- One of two upright plates, inner faces 70 mm apart, that form a 30 kg spraying helicopter's frame.
- Positions: mm forward of the mast axis / above the keel.
- M4 screws: mast blocks -50/322, 14/322, -16/177.5, 16/177.5; pinion block 88/271.5, 116/271.5; engine 60/49, 144/49; bridge -102/361, -86/361; landing gear -180/9, 110/9; boom clamps -121/174, -92/174, -121/226, -92/226; spacers -123/45, -123/140, 254/55, 393/55, 454/55, 45/278, 175/190; strut -15/290; silencer 222/53.
- 3 mm dowels: -58/318, 16/170, 88/264, 116/264.
- M3 screws: shroud 34/155, 172/155, 172/72; servos (40 × 20, holes 48 × 10) centred at -70/295, 100/295 and, upright, -85/92.
- 12 mm switch: -58/60.
- Passing through: mast gears, 182 mm across at heights 234–254 and 91 mm at 210–222; at 102 forward, 66 mm square cylinders centred 102 high, their cooling shroud, 116 mm wide (62–188), and 104 mm fan (159–184) and starter (19–43). Also a 6 mm fuel hose at about 13/90, and servo leads at 17/288 and -64/161.
- Gear mesh pushes 450 N. Wet, outdoors. 200 yearly.

Everything that must stay in line bolts to this plate, so I make it one flat piece: 3 mm 6061-T6, cut by laser and painted. Flat sheet needs no tooling at 200 a year.

One hole pattern serves both sides. Some holes stay empty on one of them, but there's only one part to stock.

The 4.5 mm screw holes leave 0.25 mm of shift round an M4, too much for a gear mesh. The blocks therefore get dowels in holes reamed to 3.05 mm in a jig. The M3 threads are cut in the plate itself; 3 mm gives six turns, and servos and shroud need no nuts.

Windows let the gears, cylinders, shroud, fan and starter through. At the plate the large gear reaches 84 mm either side of the mast, and its slot reaches 89. More windows, low down and between the blocks, take out metal that carries little. The outline and windows get a 0.3 mm chamfer on both faces before painting; left square, their edges could chafe the fuel hose and leads that pass through.

The part in CadQuery (millimetres):

```python
"""Side plate."""

import cadquery as cq

SIDES = (1, -1)
CLEAR = {3: 3.4, 4: 4.5, 5: 5.5, 6: 6.6}
EDGE_BREAK = 0.3  # the chamfer on outline and windows, which spares the hose and leads
SERVO_LONG = 40
SERVO_WIDE = 20
SERVO_MIDDLE = -10
SERVO_HOLES = [(SERVO_MIDDLE + 24 * i, 5 * j) for i in SIDES for j in SIDES]
HORN = 30
PLATE = 3  # the side plates' thickness
KEEL_Z, TRAY_Z, FRAME_TOP = 500, 560, 830
ARCH_Y = (-180, 110)
STRUT_HEAD = (-15, 790)
BLOCK, SPACER = 16, 10
UPPER_Z, LOWER_Z, PINION_BLOCK_Z = FRAME_TOP - BLOCK, 666, 760  # undersides of the bearing blocks
UPPER_SCREWS, LOWER_SCREWS, PINION_SCREWS, MOUNT_SCREWS, BRIDGE_SCREWS = (-50, 14), (-16, 16), (-14, 14), (-42, 42), (-8, 8)
ENGINE_MOUNT = 12
MEMBER_SCREW = 9
DOWEL_Z, OVER_DOWEL = 4, 11.5  # from a block's underside: the dowels that set the main mesh, and the screws beside them
UPPER_DOWELS, LOWER_DOWELS = (-58,), LOWER_SCREWS[1:]
DOWEL_SLIP = 3.05
BRIDGE = (-94, 861)
BOX_SPACERS = [(-123, 545), (-123, 640)]
TRAY_SPACERS = [(y, TRAY_Z - SPACER / 2) for y in (254, 393, 454)]
UPPER_POST = (45, 778)
FRONT_SPACER = (175, 690)
SPACERS = [*BOX_SPACERS, *TRAY_SPACERS, UPPER_POST, FRONT_SPACER]
MODULE = 1.5
PINION_TEETH = 16
MAIN_TEETH = 120
CRANK_Y = MODULE * (PINION_TEETH + MAIN_TEETH) / 2
ENGINE_Z = 555
CYLINDER_Z = 602
STARTER_DEEP = 24
STARTER_Z = ENGINE_Z - ENGINE_MOUNT
LUG_Y = 222
LUG_Z = 553
SHROUD_EARS = [(CRANK_Y - 68, 655), (CRANK_Y + 70, 655), (CRANK_Y + 70, 572)]
FIXED_R = 60
SERVO_Z = 795
SIDE_SERVO_Y, FRONT_SERVO_Y, THROTTLE_SERVO_Y = -FIXED_R / 2 - HORN, FIXED_R + HORN, -85
BOOM_Z = 700
BOOM_FRONT = -75
PLUG_SCREW = 17
CLAMP_Y = (BOOM_FRONT - PLUG_SCREW, -121)
CLAMP_BOLT = 26
MASTER_SWITCH = (-58, 560)


def sheet():
    """A workplane that takes the code's (y, z) pairs."""
    return cq.Workplane("XY", origin=(0, -KEEL_Z, 0))


def outline(corners):
    """A flat piece, as thick as the plate, through corners (y, z, radius)."""
    piece = sheet().polyline([(y, z) for y, z, _ in corners]).close().extrude(PLATE)
    for y, z, radius in corners:
        corner = cq.selectors.NearestToPointSelector((y, z - KEEL_Z, PLATE / 2))
        piece = piece.edges(corner).fillet(radius)
    return piece


def drill(d, points):
    """Tools for through holes of one diameter."""
    return sheet().pushPoints(points).circle(d / 2).extrude(PLATE)


def oblong(u0, u1, v0, v1, radius):
    return [(u0, v0, radius), (u1, v0, radius), (u1, v1, radius), (u0, v1, radius)]


def centred(wide, high, radius, at=(0, 0)):
    return oblong(at[0] - wide / 2, at[0] + wide / 2, at[1] - high / 2, at[1] + high / 2, radius)


def both_sides(half):
    """An outline from its right half."""
    return [*half, *((-c[0], *c[1:]) for c in reversed(half))]


def on_servo(servo, u, v):
    """The (y, z) pair of a point given in a servo's own axes."""
    return (servo * cq.Location((u, v, 0))).toTuple()[0][:2]


SIDE_SERVO = cq.Location((SIDE_SERVO_Y, SERVO_Z, 0))
FRONT_SERVO = cq.Location((FRONT_SERVO_Y, SERVO_Z, 0), (0, 0, 1), 180)
THROTTLE_SERVO = cq.Location((THROTTLE_SERVO_Y, CYLINDER_Z, 0), (0, 0, 1), 90)
BLOCK_SCREWS = [
    *((y, UPPER_Z + BLOCK / 2) for y in UPPER_SCREWS),
    *((y, LOWER_Z + OVER_DOWEL) for y in LOWER_SCREWS),
    *((CRANK_Y + y, PINION_BLOCK_Z + OVER_DOWEL) for y in PINION_SCREWS),
    *((CRANK_Y + y, ENGINE_Z - ENGINE_MOUNT / 2) for y in MOUNT_SCREWS),
    *((BRIDGE[0] + y, BRIDGE[1]) for y in BRIDGE_SCREWS),
    *((y, KEEL_Z + MEMBER_SCREW) for y in ARCH_Y),
    *((y, BOOM_Z - CLAMP_BOLT) for y in CLAMP_Y)]
BLOCK_DOWELS = [*((y, UPPER_Z + DOWEL_Z) for y in UPPER_DOWELS), *((y, LOWER_Z + DOWEL_Z) for y in LOWER_DOWELS),
                *((CRANK_Y + y, PINION_BLOCK_Z + DOWEL_Z) for y in PINION_SCREWS)]


def make_side_plate():
    """Lies flat, with x forward from the mast's axis and y up from the keel.

    In the code's (y, z) pairs y is forward, and z counts from the ground, 500 below the keel.
    """
    edge = [(-195, KEEL_Z, 4), (215, KEEL_Z, 60), (330, 528, 60), (464, 540, 6), (464, TRAY_Z, 3), (186, TRAY_Z, 8),
            (186, 705, 30), (136, 816, 12), (60, FRAME_TOP, 30), (-66, FRAME_TOP, 4), (-76, 868, 4), (-111, 868, 6),
            (-130, 745, 30), (-130, 524, 3), (-195, 524, 6)]
    gear_slot = both_sides([(44, 704, 5), (44, 731, 5), (89, 731, 5), (89, 757, 5)])
    windows = [oblong(CRANK_Y - 61, CRANK_Y + 61, 558, 692, 8), oblong(-50, 24, 566, 640, 12), gear_slot,
               oblong(-105, -35, 514, 546, 10), oblong(-20, 45, 514, 546, 10), oblong(4, 32, 770, 806, 8),
               oblong(CRANK_Y - 41, CRANK_Y + 41, STARTER_Z - STARTER_DEEP - 1, STARTER_Z + 1, 4),
               oblong(-78, -32, 654, 690, 10), [(105, 708, 6), (165, 708, 6), (146, 752, 6), (105, 752, 6)],
               [(160, 514, 8), (215, 514, 8), (240, 522, 6), (240, 546, 8), (160, 546, 8)]]
    holes = [*BLOCK_SCREWS, *SPACERS, STRUT_HEAD, (LUG_Y, LUG_Z), *((y, BOOM_Z + CLAMP_BOLT) for y in CLAMP_Y)]
    threads = list(SHROUD_EARS)
    for servo in (SIDE_SERVO, FRONT_SERVO, THROTTLE_SERVO):
        corners = centred(SERVO_LONG + 0.6, SERVO_WIDE + 0.6, 1, at=(SERVO_MIDDLE, 0))
        windows.append([(*on_servo(servo, u, v), radius) for u, v, radius in corners])
        threads += [on_servo(servo, u, v) for u, v in SERVO_HOLES]

    plate = outline(edge)
    for window in windows:
        plate = plate.cut(outline(window))
    plate = plate.cut(sheet().center(325, 545).slot2D(100, 10).extrude(PLATE))
    plate = plate.faces("|Z").edges().chamfer(EDGE_BREAK)  # both faces, before the holes are drilled

    return (
        plate.cut(drill(CLEAR[4], holes))
        .cut(drill(12.2, [MASTER_SWITCH]))
        .cut(drill(DOWEL_SLIP, BLOCK_DOWELS))
        .cut(drill(3, threads))
    )


result = make_side_plate()
```
